We need the soft pad that bears on the back of a guitar's neck in a capo. It must also give the closing lever a quiet stop on the other side of the metal jaw that carries it.

Take the middle of the jaw's seat as datum. The seat is 26.8 x 7.2 mm with round ends and 0.4 mm deep. Its floor is hollow, with a 32.4 mm radius. A 3.6 mm hole goes through the jaw 10.1 mm along from the middle, square to the seat's middle. The jaw is 3 mm thick.

The neck's back is convex and lacquered, and lies 3.5 mm above the jaw, which a screw sets to suit each neck. It pushes with 50 N. When shut, the lever's face is 1.9 mm from the jaw's back at the hole and pushes with about 5 N. That push must not loosen the pad. Sweat gets everywhere. 30,000 a year.

Both jobs fit in one compression moulding of EPDM rubber. The pad is 26.4 x 6.8 mm, which leaves 0.2 mm all round in the seat for glue. It stands 3.5 mm above the jaw. Its face is hollow at 28.5 mm radius to lie round the neck, with 1.1 mm rounded edges so that none digs into the lacquer. The ends taper by 15 degrees and the sides by 1 degree, which frees it from the mould.

A 3.5 mm stem goes through the jaw's hole to a ball-shaped head, 4.4 mm across. Pushed through, the head squeezes by 0.8 mm and springs out behind the jaw, where it stands 1.9 mm proud and meets the lever. Its shoulder overlaps the hole by nearly 0.4 mm on most sides, but by only 0.23 mm toward the pad's middle, as the jaw's back slopes by 17 degrees across the hole. It still bears all round, so the lever's push goes into the jaw and not into the glue.

CAD program (FreeCAD, mm):

```python
"""Pad. The origin is the centre of the jaw's curve, 32.4 mm above the middle of the seat's floor, and z points to the neck."""

import FreeCAD as App
import Part
from FreeCAD import Vector
from math import radians, sqrt, tan

JAW_THICK, JAW_WIDTH = 3, 9
JAW_R = 33.5
PAD_LENGTH, PAD_WIDTH, PAD_HEIGHT, PAD_EDGE = 26.4, 6.8, 3.5, 1.1
PAD_END_TAPER, PAD_SIDE_TAPER = 15, 1
SEAT_DEPTH = 0.4
BUMPER_D, BUMPER_X, BUMPER_Z = 4.4, -10.1, -33.2
STEM_D = 3.5
SEAT_R = JAW_R - JAW_THICK / 2 + SEAT_DEPTH


def across(radius):
    return Part.makeCylinder(radius, JAW_WIDTH, Vector(0, -JAW_WIDTH / 2, 0), Vector(0, 1, 0))


def pad_size(z):
    return (PAD_LENGTH - 2 * (z - ends_z) * tan(radians(PAD_END_TAPER)),
            PAD_WIDTH - 2 * (z + SEAT_R) * tan(radians(PAD_SIDE_TAPER)))


def pad_outline(z):
    length, width = pad_size(z)
    r = width / 2
    x = length / 2 - r
    return Part.Wire([
        Part.LineSegment(Vector(-x, -r, z), Vector(x, -r, z)).toShape(),
        Part.Arc(Vector(x, -r, z), Vector(x + r, 0, z), Vector(x, r, z)).toShape(),
        Part.LineSegment(Vector(x, r, z), Vector(-x, r, z)).toShape(),
        Part.Arc(Vector(-x, r, z), Vector(-x - r, 0, z), Vector(-x, -r, z)).toShape(),
    ])


ends_z = -sqrt(SEAT_R**2 - (PAD_LENGTH / 2) ** 2)
top_z = ends_z + 2 * PAD_HEIGHT
bumper = Part.makeSphere(BUMPER_D / 2, Vector(BUMPER_X, 0, BUMPER_Z))
bumper = bumper.cut(across(JAW_R + JAW_THICK / 2))

pad = Part.makeLoft([pad_outline(-JAW_R), pad_outline(top_z)], True)
pad = pad.cut(across(SEAT_R - SEAT_DEPTH - PAD_HEIGHT))
top_face = max(pad.Faces, key=lambda face: face.CenterOfMass.z)
pad = pad.makeFillet(PAD_EDGE, top_face.Edges)
pad = pad.common(across(SEAT_R))

# The stem passes through the jaw. Its head bears on the jaw's underside, and is the lever's bumper.
stem = Part.makeCylinder(STEM_D / 2, JAW_THICK + PAD_HEIGHT,
                         Vector(BUMPER_X, 0, BUMPER_Z - BUMPER_D / 4))

result = pad.fuse(stem).fuse(bumper).removeSplitter()
Part.show(result)
```
